This part closes the rod end of a log grapple's cylinder, guides its 80 mm chromed rod and seals it at up to 250 bar. The barrel is 155 mm outside with a 130 mm bore. From its mouth, the datum, it is threaded M135 × 2 for 20 mm. A 10 mm oil port opens into the bore at 52 mm, and the piston comes as near as 60 mm. Pressure pushes the part outward with 206 kN. At full extension the rod presses sideways with an estimated 31 kN. Bark and grit cling to the rod, and fitters change the seals in their own workshop. 300 a year.

Seal life depends on the grooves running true to the guide, so thread, seats, bore and grooves are turned from C45 in one chucking, then blackened.

The body reaches 56 mm into the barrel, 4 mm short of the piston. Its last 12 mm is reduced to 118 mm, so oil from the port has a 6 mm ring to flow through. About 15 mm of thread carries the 206 kN. With half of each pitch in shear, that is 65 MPa.

From outside inward come a wiper, a rod seal and a 25 mm guide band, which sees 31,000 / (80 × 25) = 15.5 MPa. The steel bore is 80.6 mm, so the rod runs on the band. An O-ring with a backup ring seals the barrel.

The 10 mm flange has two holes for a face spanner and an M5 set screw that locks against the barrel's end.

The part in build123d (millimetres):

```python
"""Gland."""

from math import radians, tan
from build123d import *

BORE = 130
ROD_D = 80
LEAD_IN = 1
BARREL_D = 155
GLAND_THREAD, GLAND_THREAD_L, FINE_PITCH, RELIEF_W = 135, 20, 2, 5  # M135 x 2
GLAND_FLANGE, GLAND_L, GLAND_NOSE_D, GLAND_NOSE_L, GLAND_BORE, GLAND_PLAY = 10, 56, 118, 12, 80.6, 0.1
GLAND_RING_AT = 33
STATIC_DEPTH = 2.8
STATIC_W = 4.8
BACKUP_W = 1.4
WIPER, ROD_SEAL, ROD_BAND = (-8, 5, 88), (4, 10, 92), (21, 25, 85)  # grooves: start, width, diameter; the band's is to ISO 10766
WIPER_MOUTH = 86
GLAND_LOCK = 5
GLAND_LOCK_R = 72.5
SPANNER_HOLE, SPANNER_DEPTH, GLAND_SPANNER_R = 10, 8, 59


def turn(profile, mode=Mode.ADD):
    """Revolves (diameter, z) corners about Z in the part that is being built."""
    revolve(Face(Wire.make_polygon([(d / 2, 0, z) for d, z in profile])), Axis.Z, mode=mode)


def ring_profile(start, width, d, other_d):
    return [(d, start), (other_d, start), (other_d, start + width), (d, start + width)]


def drill(at, along, d, depth, point=0):
    """A hole in the part that is being built; point is the angle of the drill's tip."""
    tip = d / 2 / tan(radians(point / 2)) if point else 0
    section = Face(Wire.make_polygon([(0, 0, 0), (d / 2, 0, 0), (d / 2, 0, depth), (0, 0, depth + tip)]))
    add(Plane(at, z_dir=along) * Solid.revolve(section, 360, Axis.Z), mode=Mode.SUBTRACT)


GLAND_GROOVES = [(0, RELIEF_W, GLAND_THREAD - 1.5 * FINE_PITCH), (GLAND_RING_AT, BACKUP_W + STATIC_W, BORE - 2 * STATIC_DEPTH)]


def gland_profile():
    """z = 0 is the seat of the flange on the barrel."""
    d, edge, nose = BORE - GLAND_PLAY, LEAD_IN, GLAND_L - GLAND_NOSE_L
    return [(WIPER_MOUTH, -GLAND_FLANGE), (BARREL_D - 2 * edge, -GLAND_FLANGE), (BARREL_D, edge - GLAND_FLANGE), (BARREL_D, 0), (GLAND_THREAD, 0),
            (GLAND_THREAD, GLAND_THREAD_L), (d, GLAND_THREAD_L + 2.5), (d, nose - edge), (d - 2 * edge, nose), (GLAND_NOSE_D, nose), (GLAND_NOSE_D, GLAND_L - edge), (GLAND_NOSE_D - 2 * edge, GLAND_L),
            (GLAND_BORE + 2 * edge, GLAND_L), (GLAND_BORE, GLAND_L - edge), (GLAND_BORE, WIPER[0] + edge), (WIPER_MOUTH, WIPER[0] + edge)]


with BuildPart() as gland:
    turn(gland_profile())
    for groove in GLAND_GROOVES:
        turn(ring_profile(*groove, BARREL_D + 2), Mode.SUBTRACT)
    for groove in (WIPER, ROD_SEAL, ROD_BAND):
        turn(ring_profile(*groove, ROD_D), Mode.SUBTRACT)
    drill((0, GLAND_LOCK_R, -GLAND_FLANGE), (0, 0, 1), GLAND_LOCK, GLAND_FLANGE)
    for side in (1, -1):
        drill((side * GLAND_SPANNER_R, 0, -GLAND_FLANGE), (0, 0, 1), SPANNER_HOLE, SPANNER_DEPTH, 118)

result = gland.part
```
